Four legs hold a cast stove above the hearth, one under each corner of its base.

1. The base's seat is 94 mm above the floor.
2. One M8 screw enters the base from below, 26 mm in from each of the leg's two outer faces at the top. It needs a washer 16 across and room for a spanner.
3. The base has two keys that reach 5 mm below the seat. Their faces stand about 45.8 mm in from those outer faces, and the leg must use them so as not to turn.
4. Stove, flue pipe and fuel weigh 900 N. On an uneven hearth two diagonal legs may carry it all, 450 N each.
5. The legs are in full view and should look traditional.
6. One leg must serve at all four corners; 10,000 a year.

A leg that fits every corner has to be symmetrical about its diagonal. I make it an angle of two 6 mm walls that curve outward by 11 mm towards the floor. Just above the sole the section is about 250 mm2, so 450 N gives about 2 MPa of direct compression.

The pad on top is 8 thick with a 9 mm hole. Its two inner edges lie 45 from the outer faces, which leaves about 0.8 to the base's keys, and its inmost corner is cut off. The open inside gives the spanner room.

It is sand cast in grey iron with its corner up. A slab core forms the inside and the pad. The sole is 12 thick, twice the walls, so a chill there makes it freeze in time. After drilling it is painted.

The part in FreeCAD (millimetres):

```python
"""Leg. An angle that curves outward along +x, with a pad on top and a three-cornered sole."""

from math import hypot, sqrt
import FreeCAD as App
import Part
from FreeCAD import Vector

WALL = 6
ROOT = 2.5
LEG_H = 94
LEG_TOP, LEG_FOOT, LEG_SPLAY, LEG_PAD, LEG_SCREW = 45, 23, 11, 8, 26


def leg_bar(wall):
    """The leg's outline, seen square to one of its outer faces and drawn right across."""

    def point(x, z):
        return Vector(x, -LEG_H, z)

    top = point(-wall, LEG_H)
    foot = point(LEG_SPLAY - wall, 0)
    edges = [Part.Arc(top, point(0.7 * LEG_SPLAY - wall, LEG_H / 2), foot).toShape()]
    if wall:
        edges += Part.makePolygon(
            [foot, point(-LEG_H, 0), point(-LEG_H, LEG_H), top]
        ).Edges
    else:
        start = point(LEG_SPLAY - LEG_FOOT, 0)
        end = point(-LEG_TOP, LEG_H - LEG_PAD)
        chord = end - start
        sagitta = 150 - sqrt(150**2 - (chord.Length / 2) ** 2)
        bulge = Vector(chord.z, 0, -chord.x) * (sagitta / chord.Length)
        middle = (start + end) * 0.5 + bulge
        edges.append(Part.makeLine(foot, start))
        edges.append(Part.Arc(start, middle, end).toShape())
        edges += Part.makePolygon([end, point(-LEG_TOP, LEG_H), top]).Edges
    return Part.Face(Part.Wire(edges)).extrude(Vector(0, 2 * LEG_H, 0))


def angle_bar(wall):
    """Two bars crossed at right angles, one square to each of the leg's outer faces."""
    bar = leg_bar(wall)
    origin, up = Vector(0, 0, 0), Vector(0, 0, 1)
    return bar.rotated(origin, up, 45).common(bar.rotated(origin, up, -45))


# the angle, with its outer corner rounded
leg = angle_bar(0)
corner = Vector(LEG_SPLAY, 0, LEG_H / 2)
outer_edge = min(leg.Edges, key=lambda e: e.CenterOfMass.distanceToPoint(corner))
leg = leg.makeFillet(4, [outer_edge])

# the hollow between the sole and the pad
low, high = LEG_PAD + 4, LEG_H - LEG_PAD
hollow = angle_bar(WALL).common(
    Part.makeBox(
        4 * LEG_H, 4 * LEG_H, high - low, Vector(-2 * LEG_H, -2 * LEG_H, low)
    )
)
hollow = hollow.makeFillet(ROOT, hollow.Edges)
leg = leg.cut(hollow)

# the sole ends at x = -5, the pad's corner is cut off
leg = leg.cut(
    Part.makeBox(LEG_H - 5, 2 * LEG_H, LEG_PAD + 4, Vector(-LEG_H, -LEG_H, 0))
)
leg = leg.cut(
    Part.makeBox(
        LEG_H,
        3 * LEG_H,
        3 * LEG_H,
        Vector(-LEG_TOP - LEG_PAD - LEG_H, -1.5 * LEG_H, -1.5 * LEG_H),
    )
)

# the screw hole in the pad
screw_hole = Part.makeCylinder(
    9 / 2,
    LEG_PAD + 3,
    Vector(-hypot(LEG_SCREW, LEG_SCREW), 0, LEG_H),
    Vector(0, 0, -1),
)
result = leg.cut(screw_hole).removeSplitter()
Part.show(result)
```
